A robot that wipes floors at 0.25 m/s needs a washable cloth, one in each of 60,000 sets a year.

The cloth lies under a flat plate 3 mm above the floor. With the datum on the floor midway between the drive wheels and y forward, the plate is bounded by x = ±79.6, a ramp's rear face at y = −68, and a rear curve from (±79.6, −123.5) through (0, −138.5). The ramp comes down to 1 mm above the floor.

Three hook-and-loop strips, 50 × 10 mm, hold it at (±42, −77) and (0, −129); the loop halves are sewn to it. Each mated pair is 1.2 mm thick and lies in a recess of that depth in the plate. Water arrives through wicks at (±38, −121) and must spread over the whole face. The tank over the plate gets its air only through a 1 mm hole at (15, −118), which the cloth must cover: wet, it stops the air and so the water; drying, it lets both flow again. The robot presses the cloth down with roughly 1.5 to 3 N. The owner peels it off by hand.

The cloth has to touch the floor everywhere although plate and floor are never quite parallel. I make it 3.5 mm thick for a gap of 3 mm, so the floor squeezes it by 0.5 mm. A fabric does this softly, spreads the water sideways and survives washing.

It is one flat piece, cut from sheet on a steel-rule die. The outline follows the plate to its sides and rear curve, for the widest wiped track, about 159 mm. The front edge stays 0.3 mm behind the ramp, which shields it from rug edges that would otherwise peel it back. The two front corners are rounded by 3 mm.

There are no holes or pockets: the sewn loop strips hold it, and the wicks simply touch its upper face.

CAD program (FreeCAD, mm):

```python
"""Mop cloth."""

import math
import FreeCAD as App
import Part
from FreeCAD import Vector

WALL = 2
SHUT_OFF = 3.6  # degrees that the sides of the tank over the plate lean in
SHUT_LEAN = math.tan(math.radians(SHUT_OFF))
HALF, SIDE_R, CORNER_R = 150, 250, 110
CORNER = (math.sqrt(2 * (SIDE_R - CORNER_R) ** 2 - (SIDE_R - HALF) ** 2) - (SIDE_R - HALF)) / 2
SKIRT = 12
SUMP_HALF, SUMP_INSET, CLOTH_T, MOP_FRONT = 80, 11.5, 3, -68
MOP_HALF = SUMP_HALF - (SKIRT - CLOTH_T - WALL) * SHUT_LEAN  # half the plate's width: the tank's sides lean in to it
CLOTH_FREE = 3.5  # the floor squeezes the cloth to CLOTH_T


def polar(r, angle, centre=(0, 0)):
    return centre[0] + r * math.cos(math.radians(angle)), centre[1] + r * math.sin(math.radians(angle))


def outline(inset):
    """The robot's plan, set in."""
    joint = polar(SIDE_R - inset, math.degrees(math.atan2(CORNER, CORNER + SIDE_R - HALF)), (HALF - SIDE_R, 0))
    middle = polar(CORNER_R - inset, 45, (CORNER, CORNER))
    edges = []
    for quarter in range(4):
        turn = App.Rotation(Vector(0, 0, 1), 90 * quarter)
        at = lambda x, y: turn.multVec(Vector(x, y, 0))
        edges.append(Part.Arc(at(joint[0], -joint[1]), at(HALF - inset, 0), at(*joint)).toShape())
        edges.append(Part.Arc(at(*joint), at(*middle), at(joint[1], joint[0])).toShape())
    return Part.Face(Part.Wire(edges))


def mop_plate(front, r, height):
    block = Part.makeBox(2 * MOP_HALF, front + 170, height, Vector(-MOP_HALF, -170, 0))
    corners = [e for e in block.Edges if abs(e.CenterOfMass.y - front) < 0.01 and abs(e.CenterOfMass.x) > 1]
    block = block.makeFillet(r, corners)
    return outline(SUMP_INSET).extrude(Vector(0, 0, height)).common(block)


cloth = mop_plate(MOP_FRONT - 0.3, 3, CLOTH_FREE)

result = cloth
Part.show(result)
```
